This part finishes the operator's end of a powered drawer whose steel tray is 838 mm wide and 78 mm high, and it may meet a hand with up to 75 N. From the tray's centre line, underside and front face, M6 threads sit in the front wall at ±365 mm, 39 mm up; a push button and a lamp, each with a 16 mm thread, pass down through the tray's right rim 398 mm out, 40 and 113 mm back; and a lift-out plate 768 mm wide starts 68 mm back. The drawer runs through an opening 858 mm wide, coolant drips from the parts, and 30 are needed a year.

Hands touch this piece all day, so its top edges at the front and sides should be bends and not cuts. I cut it from 2 mm DC01, fold it and powder-coat it. The open front corners, the flanges' ends and lower edges, the cheeks' rear edges and the inside of the U are still cut edges, and would be sharp where hands reach on a driven drawer. So I have them rounded to at least 0.5 mm on both faces of the sheet while the blank is flat, before it is folded and coated; the model shows them square.

The top is a U. From the piece's own face, which lies 2 mm before the tray's, its front band reaches 66 mm back and ends 4 mm before the plate, so it covers the gap behind the tray's front wall. Two cheeks run back to 150 mm beside the plate, and the right one carries the button and the lamp in 17.5 mm holes, facing up where they can be read. The rim's holes are 16.2 mm. With the same in the cheek, the two sheets could miss each other by only 0.2 mm round a 16 mm thread, while folding can shift each by 0.3 mm, or 0.6 mm together. The cheek's 17.5 mm allows 0.85 mm bare and about 0.7 mm coated, and the 26 mm heads still cover the holes.

Flanges 80 mm deep fold down at the front and both sides, and end level with the tray's underside. Over them the piece is 852 mm wide, which leaves 3 mm on each side of the opening.

Two M6 screws through the front flange hold it, and the button and the lamp clamp its right cheek to the rim. With all four undone, a dented front can be changed. The flange lies flat on the tray's wall, which takes the 75 N.

The part in OpenSCAD (millimetres):

```openscad
/* Upper drawer front. Origin on its top, at the middle of its front face: 80 mm above the tray's underside and 2 mm before the tray's front face. */

$fn = 96;

SKIN = 2;
DRAWER_W = 852;
TRAY_W = 838;
RIM = 33;
FRONT_RIM = 66;
TRAY_H = 78;
CHEEK = 150;
CHEEK_HOLE = 17.5;  // wider than the rim's 16.2, as folding shifts both sheets
CLEAR_6 = 6.6;
eps = 0.1;

function arc(centre, r, from, to, n = $fn / 4) =
    [for (i = [0:n]) let (a = from + (to - from) * i / n) centre + r * [cos(a), sin(a)]];

// Folds a flange down from the edge a-b of a face under z = 0.
module flange(a, b, length, t) {
    run = b - a;
    r = t;
    out = r + t;
    translate([b.x, b.y, 0])
        rotate([90, 0, atan2(run.y, run.x) - 90])
            linear_extrude(norm(run))
                polygon(concat(
                    [[-1, 0]],
                    arc([0, -out], out, 90, 0),
                    [[out, -length], [r, -length]],
                    arc([0, -out], r, 0, 90),
                    [[-1, -t]]
                ));
}

// Cut holes in the face.
module pierce(d, at, t) {
    for (p = at)
        translate([p.x, p.y, -t - eps])
            cylinder(d = d, h = t + 2 * eps);
}

FRONT_SCREW_X = 365;
DRAWER_BUTTONS = [for (y = [42, 115]) [DRAWER_W / 2 - 28, y]];

// Its cut edges, drawn square, are rounded to at least 0.5 before folding and coating.
module drawer_front() {
    half = DRAWER_W / 2 - 2 * SKIN;
    inner = TRAY_W / 2 - RIM;
    high = TRAY_H + SKIN;
    side = concat(
        [[half, 2 * SKIN], [half, CHEEK], [inner, CHEEK]],
        arc([inner - 2, FRONT_RIM + 2], 2, 0, -90)
    );

    difference() {
        union() {
            translate([0, 0, -SKIN])
                linear_extrude(SKIN)
                    polygon(concat(side, [for (i = [len(side) - 1:-1:0]) [-side[i].x, side[i].y]]));
            flange([-half, 2 * SKIN], [half, 2 * SKIN], high, SKIN);
            flange([half, 2 * SKIN], [half, CHEEK], high, SKIN);
            flange([-half, CHEEK], [-half, 2 * SKIN], high, SKIN);
        }
        pierce(CHEEK_HOLE, DRAWER_BUTTONS, SKIN);
        for (x = [-FRONT_SCREW_X, FRONT_SCREW_X])
            translate([x, -eps, TRAY_H / 2 - high])
                rotate([-90, 0, 0])
                    cylinder(d = CLEAR_6, h = SKIN + 2 * eps);
    }
}

drawer_front();
```
